Under a robot's pedestal is a round recess, 202 mm across and 8 mm deep from the machine bed, with four M4 threads on a 90 mm radius at 45° to the sides. Close it with a plate that also carries what stands inside. From the middle, with x to the right and y to the rear, a service bracket needs two M4 screws at x -48 and y -37 and 23, and the clip that holds the cable bundle needs one M6 at x 28.5, y 0. All screws go in from below with button heads, 2.2 mm high for M4 and 3.3 mm for M6, and none may touch the bed. The bundle only tugs lightly as the arm turns. The hall is dry; 1,000 a year.

The height under the plate decides its thickness. Screwed up against the recess's ceiling, a 3.04 mm sheet leaves 8 - 3.04 = 4.96 mm, so the M6 head clears the bed by about 1.7 mm. A 5 mm plate would put that head on the bed.

The part is a flat disc with seven holes, so a laser cuts it in one go from galvanised sheet, which needs no paint where nobody sees it. It is 196 mm across, 3 mm clear of the recess all round, because the four screws place it and the edge need not fit. The holes are plain clearance holes, 4.5 mm for M4 and 6.6 mm for M6. Bracket and clip are held by nuts on top, so the whole service unit can be built up on the bench before it goes in.

CAD program (FreeCAD, mm):

```python
"""Bottom plate."""

import math
import FreeCAD as App
import Part
from FreeCAD import Vector

SHEET = 3.04
RECESS_R = 101
CLIP_D = 19
BASE_CLIP_X = 50
CLIP_SCREW = CLIP_D / 2 + 12
BRACKET_X = -30
BRACKET_Y = -7
CLEAR = {3: 3.4, 4: 4.5, 5: 5.5, 6: 6.6, 8: 9}


def polar(r, angle):
    return r * math.cos(math.radians(angle)), r * math.sin(math.radians(angle))


def ring(r, count, start=0):
    return [polar(r, start + 360 * k / count) for k in range(count)]


def sheet_holes(sheet, *rows):
    """Takes (diameter, points) rows out of the sheet."""
    return sheet.cut([Part.makeCylinder(d / 2, SHEET + 2, Vector(x, y, -1)) for d, points in rows for x, y in points])


PEDESTAL_HOLES = {
    "bottom": ring(90, 4, 45),
}
BRACKET_BOLT_X, BRACKET_BOLT_YS = 18, (-30, 30)
BRACKET_BOLTS = [(BRACKET_X - BRACKET_BOLT_X, BRACKET_Y + y) for y in BRACKET_BOLT_YS]
BASE_CLIP_BOLT = (BASE_CLIP_X - CLIP_SCREW, 0)

part = Part.makeCylinder(RECESS_R - 3, SHEET)
part = sheet_holes(part, (CLEAR[4], PEDESTAL_HOLES["bottom"] + BRACKET_BOLTS), (CLEAR[6], [BASE_CLIP_BOLT]))

result = part
Part.show(result)
```
